Design the piece that fixes a robot's base gear to its column. Heights are in mm from the column's top face.

- Column: Ø160, bore Ø128 through its 10 mm top, hollow below, eight M5 screws from below on Ø137 (first at 22.5°), Ø5 dowel at radius 71, 0°.
- Gear: fixed part Ø85, back at −16, eight M4 threads on Ø77 (first at 0°). Its turning part, Ø110, reaches down to −1, and its screw heads to −5.
- Turning shoulder: Ø116 spigot down to +16, underside at +30. Its Ø12 stop dowel, 76 from the axis, reaches down to +20.5.
- Shaft bearing: Ø47 x 7, top at −18. A pulley turns below −35.5.
- Stop block: at 225°, seat 68 from the axis, centred at +9, two M8 screws 36 apart, 20 kN each.

It carries 127 N m of drive torque, about 70 N m of tilt at rest and over 178 when the drive that lifts the arm peaks, and 16 kN along the block's seat in a crash. It stays visible, indoors. We build 1,500 robots a year, with one each.

Nearly every face is round about one axis, so the ring is turned. The two M8 screws pull 20 kN each on threads only 11.8 mm long, between the block's flat and the bore. That decides for steel, C45.

A 127.9 mm pilot guides the ring into the column, and the dowel sets its angle. The gear's fixed part sits in an 85 mm recess, 10 mm deep, on a 12 mm floor drilled for screws from below. The bearing slides into a 47.01 mm seat under it and rests on a lip with a 43 mm bore.

Above this recess the bore opens to 118 mm, which leaves 1 mm round the turning spigot. A 126 mm collar rises to +28, 2 mm under the shoulder, and covers the gap. A notch in it marks zero. The visible steel is chrome plated, with seats, flat and holes masked.

The model, in FreeCAD:

```python
"""Ring of J1, the robot's base joint. Heights count from the foot of the base: the column's top face is at z = 168."""

import math
import FreeCAD as App
import Part
from FreeCAD import Vector

PITCH = {2.5: 0.45, 3: 0.5, 4: 0.7, 5: 0.8, 6: 1, 8: 1.25, 10: 1.5}
TAP_DRILL = {2.5: 2.05, 3: 2.5, 4: 3.3, 5: 4.2, 6: 5, 8: 6.8, 10: 8.5}
CLEAR = {2.5: 2.9, 3: 3.4, 4: 4.5, 5: 5.5, 6: 6.6, 8: 9}
BEARING = {"683": (3, 7, 3), "685": (5, 11, 5), "688": (8, 16, 5), "6800": (10, 19, 5), "6900": (10, 22, 6), "6902": (15, 28, 7),
           "6805": (25, 37, 7), "6807": (35, 47, 7), "6808": (40, 52, 7), "6811": (55, 72, 9)}
FREE_FIT = 0.1
SLIDE = 0.01
REAM, DOWEL_TIGHT = 0.2, 0.01  # what a reamer takes; interference in the piece that keeps a dowel
HAT_INNER, HAT_HIGH, HAT_INNER_CIRCLE, HAT_INNER_SCREWS, HAT_SCREW, HAT_BEARING = 85, 34, 77, 8, 4, "6807"
COLUMN = 160
COLUMN_TOP = 168
RING_TOP, COLLAR, COLLAR_TOP, RING_PILOT, RING_BORE, RING_BOTTOM, RING_CIRCLE = 186, 126, 196, 128, 118, 140, 137
J1_FACE = 186
RING_DOWEL = 5
RING_DOWEL_AT = (71, 0)
DOG_ANGLE = 45
BLOCK_LONG, BLOCK_FLAT, BLOCK_SCREWS, BLOCK_SCREW = 76, 68, 36, 8
UP = Vector(0, 0, 1)


def polar(radius, angle):
    return radius * math.cos(math.radians(angle)), radius * math.sin(math.radians(angle))


def bolt_circle(diameter, count, start=None):
    """Evenly spaced points; the first lies half a pitch off the x axis, unless start says otherwise."""
    return [polar(diameter / 2, (180 / count if start is None else start) + 360 * k / count) for k in range(count)]


def turned(profile):
    """Revolves a half section of (radius, z) corners about the z axis."""
    points = [Vector(r, 0, z) for r, z in profile]
    return Part.Face(Part.makePolygon(points + points[:1])).revolve(Vector(0, 0, 0), UP, 360)


def on_z(z, spots):
    return [Vector(x, y, z) for x, y in spots]


def bore(places, way, *steps):
    """Holes that run along way from places in steps of (diameter, depth)."""
    tools = []
    for place in places:
        start = 0
        for diameter, depth in steps:
            tools.append(Part.makeCylinder(diameter / 2, depth - start, place + way * start, way))
            start = depth
    return tools


def tapped(places, way, size, depth, through=False):
    """Tapped holes; a blind one is drilled three pitches deeper than its thread."""
    return bore(places, way, (size, depth), *[] if through else [(TAP_DRILL[size], depth + 3 * PITCH[size])])


def reamed(places, way, size, depth):
    """Holes for dowels, drilled 1.5 deeper than they are reamed."""
    return bore(places, way, (size, depth), (round(size - REAM, 1), depth + 1.5))


def stepped(outside, inside, edge):
    """A profile from the (diameter, z0, z1) steps of the outside and of the bore, both going up.
    Outer corners are chamfered where the step is high enough."""
    rim = [(d / 2, z) for d, *ends in outside for z in ends]
    rim += [(d / 2, z) for d, *ends in inside for z in ends][::-1]
    profile = []
    for before, (r, z), after in zip(rim[-1:] + rim, rim, rim[1:] + rim[:1]):
        back = Vector(before[0] - r, before[1] - z, 0)
        on = Vector(after[0] - r, after[1] - z, 0)
        shortest = min(back.Length, on.Length)
        size = min(edge, 0.3 if shortest < 2 else edge)
        if on.cross(back).z > 0 and shortest > 0.9:
            profile += [(round(r + way.x * size, 3), round(z + way.y * size, 3)) for way in (back.normalize(), on.normalize())]
        else:
            profile.append((r, z))
    return profile


J1_BACK = J1_FACE - HAT_HIGH
J1_BEARING = J1_BACK - 2  # upper face of the lower bearing


def j1_ring_profile():
    _, seat, wide = BEARING[HAT_BEARING]
    return stepped([(96, RING_BOTTOM, 156), (RING_PILOT - FREE_FIT, 156, COLUMN_TOP), (COLUMN, COLUMN_TOP, RING_TOP), (COLLAR, RING_TOP, COLLAR_TOP)],
                   [(seat - 4, RING_BOTTOM, J1_BEARING - wide), (seat + SLIDE, J1_BEARING - wide, J1_BACK),
                    (HAT_INNER, J1_BACK, J1_BACK + 10), (RING_BORE, J1_BACK + 10, COLLAR_TOP)], 0.8)


ring = turned(j1_ring_profile())
holes = bore(on_z(RING_BOTTOM, bolt_circle(HAT_INNER_CIRCLE, HAT_INNER_SCREWS, 0)), UP, (CLEAR[HAT_SCREW], J1_BACK - RING_BOTTOM))
holes += tapped(on_z(COLUMN_TOP, bolt_circle(RING_CIRCLE, 8)), UP, 5, 12)
holes += reamed(on_z(COLUMN_TOP, [RING_DOWEL_AT]), UP, RING_DOWEL - DOWEL_TIGHT, 6)
ring = ring.cut(holes)

# flat and screws of the block, drawn on the x axis and turned into place
block_z = (COLUMN_TOP + RING_TOP) / 2
flat = Part.makeBox(COLUMN / 2, 2 * BLOCK_LONG, 20, Vector(BLOCK_FLAT, -BLOCK_LONG, block_z - 10))
screws = tapped([Vector(BLOCK_FLAT, y, block_z) for y in (BLOCK_SCREWS / 2, -BLOCK_SCREWS / 2)], Vector(-1, 0, 0), BLOCK_SCREW, 16, through=True)
for tool in [flat] + screws:
    tool.rotate(Vector(0, 0, 0), UP, DOG_ANGLE + 180)
    ring = ring.cut(tool)

ring = ring.cut(Part.makeCylinder(2, COLLAR_TOP - RING_TOP, Vector(COLLAR / 2 + 0.5, 0, RING_TOP)))  # origin mark of J1

result = ring.removeSplitter()
Part.show(result)
```
